Balls leave a toy launcher between two side walls, and one shape should serve left and right. It is pinned to the outer face of an ABS rail by pins with 4.15 mm shanks and 4.95 mm flanges at 0 and 88.9 mm along a row; the pins' beads need a layer 6.35 mm thick. An upright stands 6.45 mm beyond one end pin, which may be either. The 22 mm ball flies 28 mm above the row and 12.7 mm inward of the rail's face, at up to 7.5 m/s with 0.075 J. The wall should catch a stray ball, stay clear of a straight one, and let light through so that the shot shows. It will be dropped indoors. Plan for 120,000 a year.

It has to be translucent and survive drops, so I choose polycarbonate in a polished two-plate mould.

The lower edge is a strip 6.35 mm thick with eight holes on the 12.7 mm grid. From 7.8 mm above them the wall curves outward on a 29 mm radius, and at 30 mm it stands 10.3 mm out. A straight ball never touches it. The top, at 31 mm, is just above the ball's centre, so a stray is turned back.

The wall is 1.6 mm thick, and 1.3 mm in a sunk band along its top. Ribs from the strip run into it below 13 mm, and 0.5 mm blends at their feet spare the polycarbonate sharp corners there. The seven V notches in the lower edge have a 0.5 mm radius at their roots, since a drop can start a crack in a sharp one. It leaves them 0.6 mm deep.

Over 88.9 mm the pitches of polycarbonate and ABS can differ. One end hole locates, and the other is a slot with 0.35 mm each way, or 0.4%. The part is 101.1 mm long. It ends 6.25 mm beyond the locating hole, which clears the upright by 0.2 mm. With the slotted end at the upright, a wall whose pitch runs 0.35 mm long would overlap it by 0.15 mm if it ended as far out there. So that end lies 5.95 mm from its hole, and 0.15 mm stays free at worst. The pocket around the slot's boss keeps its width, which leaves the rim at that end 0.8 to 0.9 mm thick, against 1.1 to 1.2 mm at the other.

CAD program (CadQuery, mm):

```python
"""Chute wall. A row of holes under a flaring wall, into which its ribs run out. The inner face lies at z = 0. The last hole locates, the first is a short slot."""

import math
import cadquery as cq

PITCH = 12.7
LAYER = PITCH / 2
EDGE = 6.25  # from a hole to the edge of its beam
HOLE = 4.2
RECESS, RECESS_DEPTH = 5.0, 1.4  # takes a pin's flange or bead; its floor is a cone of 45 degrees that leads the pin in
DRAFT = 1
BOSS = 7.2
RIM = 1.2
RIB = 1.2
NOTCH, NOTCH_ROOT = 0.8, 0.5  # the V's depth before its root is rounded, so that a drop starts no crack there
CHUTE_HOLES = 8
CHUTE_RADIUS, CHUTE_WALL, CHUTE_HEIGHT, CHUTE_FLARE = 29.0, 1.6, 31.0, 10.3  # from the row of holes and the inner face
CHUTE_GUSSET = 13.0  # the ribs run into the wall below this height
CHUTE_BLEND = 0.5  # at the foot of ribs and bosses
CHUTE_FLOAT = 0.35
SLOT_END = 5.95  # from the slot to the wall's end: with a pitch that runs CHUTE_FLOAT long it still clears an upright at 6.45
BAND, BAND_INSET, BAND_DEPTH = 5.0, 10.5, 0.3  # a sunk strip along the wall's top


def blended(core, radius):
    """A core that is sunk from above, with its end rounded so that the pocket's walls run into the floor."""
    end = core.faces().filter(lambda face: face.normalAt().z < -0.5).edges().vals()
    walls = core.faces().filter(lambda face: abs(face.normalAt().z) < 0.5).edges().vals()
    return core.newObject([edge for edge in end if any(edge.isSame(other) for other in walls)]).fillet(radius)


def pin_section():
    """Half the section of the system's hole, as (radius, z) about the layer's middle: a land, and to each side a cone and a recess that runs out."""
    land = LAYER / 2 - RECESS_DEPTH
    floor = land + (RECESS - HOLE) / 2
    upper = [(HOLE / 2, land), (RECESS / 2, floor), (RECESS / 2 + (LAYER - floor) * math.tan(math.radians(DRAFT)), LAYER), (0, LAYER)]
    return [(r, -z) for r, z in reversed(upper)] + upper


def chute_centre():
    """Centre of the chute wall's curve, as (y, z) of that piece."""
    return (CHUTE_HEIGHT - 1, CHUTE_FLARE - CHUTE_RADIUS)


def barrel(radius, length):
    """A cylinder along x about the centre of the chute wall's curve."""
    return cq.Workplane("YZ", origin=(centre - length / 2, 0, 0)).center(*chute_centre()).circle(radius).extrude(length)


holes = [(i * PITCH, 0) for i in range(CHUTE_HOLES)]
row = holes[-1][0]
length, centre = SLOT_END + row + EDGE, (row + EDGE - SLOT_END) / 2
lower = [((i + 0.5) * PITCH, -EDGE) for i in range(CHUTE_HOLES - 1)]
ribs = [(holes[0], holes[-1])]
ribs += [((x + way * LAYER, 0), (x, side * LAYER)) for x, _ in lower for side in (-1, 1) for way in (-1, 1)]
ribs += [((x, LAYER), (x, 2 * CHUTE_GUSSET)) for x, _ in lower]

# The strip around the row of holes, with a V between each two of them.
outline = (
    cq.Sketch()
    .push([(centre, (CHUTE_GUSSET + RIM - EDGE) / 2)])
    .rect(length, EDGE + CHUTE_GUSSET + RIM)
    .reset()
    .vertices("<Y")
    .fillet(EDGE - 1)
    .reset()
    .push(lower)
    .rect(math.sqrt(2) * NOTCH, math.sqrt(2) * NOTCH, 45, mode="s")
    .reset()
    .vertices(cq.selectors.BoxSelector((-SLOT_END, NOTCH - EDGE - 0.1, -1), (row + EDGE, NOTCH - EDGE + 0.1, 1)))
    .fillet(NOTCH_ROOT)
    .reset()
)

plan = (
    cq.Sketch()
    .push([(centre, (CHUTE_HEIGHT + EDGE) / 2)])
    .rect(length, CHUTE_HEIGHT - EDGE)
    .reset()
    .vertices(">Y")
    .fillet(2)
    .reset()
)
flare = barrel(CHUTE_RADIUS + CHUTE_WALL, length + 2).intersect(
    cq.Workplane("XY").placeSketch(plan).extrude(PITCH + 1, taper=DRAFT)
)

band = (
    cq.Workplane("XY")
    .box(length - 2 * BAND_INSET, 2 * BAND, PITCH, centered=(True, False, False))
    .translate((centre, CHUTE_HEIGHT - BAND, LAYER))
    .cut(barrel(CHUTE_RADIUS + CHUTE_WALL - BAND_DEPTH, length))
)

# Floor of the pockets: flat behind the holes, then up the wall's curve.
floor = (
    cq.Workplane("XY")
    .box(2 * length, 2 * CHUTE_HEIGHT, 2 * CHUTE_RADIUS)
    .translate((centre, 0, CHUTE_WALL + 0.2 - CHUTE_RADIUS))
    .union(barrel(CHUTE_RADIUS + CHUTE_WALL, 2 * length))
    .edges(cq.selectors.NearestToPointSelector((centre, EDGE, CHUTE_WALL)))
    .fillet(CHUTE_WALL)
)

# The pockets between rim, bosses and ribs, drawn at z = 0, from where they widen to their mouth.
# Cored as if both ends lay at EDGE, so that the pocket around the slot's boss keeps its width; the rim there is thinner.
inset = LAYER * math.tan(math.radians(DRAFT / 2))
reach = EDGE - RIM - inset
guard = math.sqrt(2) * (NOTCH + 1.3 * RIM) + 2 * inset  # side of the square that stays around a notch
tip = guard / math.sqrt(2) - EDGE
pockets = (
    cq.Sketch()
    .push([(row / 2, (CHUTE_GUSSET - reach) / 2)])
    .rect(row + 2 * reach, CHUTE_GUSSET + reach)
    .reset()
    .vertices("<Y")
    .fillet(EDGE - 1 - RIM - inset)
    .reset()
    .push(holes)
    .circle(BOSS / 2 + inset, mode="s")
    .reset()
    .push(lower)
    .rect(guard, guard, 45, mode="s")
    .reset()
)
for a, b in ribs:
    angle = math.degrees(math.atan2(b[1] - a[1], b[0] - a[0]))
    pockets = (
        pockets.push([((a[0] + b[0]) / 2, (a[1] + b[1]) / 2)])
        .rect(math.dist(a, b), RIB + 2 * inset, angle, mode="s")
        .reset()
    )
pockets = pockets.clean()

steel = []
for pocket in pockets:
    # Corners are rounded a little more than the blend at the floor. Those at the top end inside the wall.
    corners = [
        v
        for v in pocket.Vertices()
        if 0 < v.Center().x < row and v.Center().y < CHUTE_GUSSET - RIM and abs(v.Center().y - tip) > 0.01
    ]
    face = pocket.fillet2D(CHUTE_BLEND + 0.1 - inset, corners)
    core = cq.Workplane(obj=cq.Solid.extrudeLinear(face, cq.Vector(0, 0, LAYER), -DRAFT / 2))
    steel.append(blended(core.cut(floor), CHUTE_BLEND))

pin_hole = cq.Workplane("XZ").polyline(pin_section()).close().revolve(360, (0, 0, 0), (0, 1, 0))

# The first hole is made oblong along x by CHUTE_FLOAT each way.
half = cq.Workplane("YZ", origin=(-CHUTE_FLOAT, 0, 0)).polyline(pin_section()).close()
slot_end = half.revolve(180, (0, 0, 0), (0, 1, 0))
slot = (
    cq.Workplane("YZ", origin=(-CHUTE_FLOAT, 0, 0))
    .polyline(pin_section())
    .close()
    .extrude(2 * CHUTE_FLOAT)
    .mirror("XZ", union=True)
    .union(slot_end)
    .union(slot_end.mirror("YZ"))
)

wall = cq.Workplane("XY").placeSketch(outline).extrude(LAYER, taper=DRAFT).union(flare)
for core in steel:
    wall = wall.cut(core)
wall = wall.cut(barrel(CHUTE_RADIUS, length + 2)).cut(band)
for x, y in holes[1:]:
    wall = wall.cut(pin_hole.translate((x, y, LAYER / 2)))
wall = wall.cut(slot.translate((0, 0, LAYER / 2)))

result = wall
```
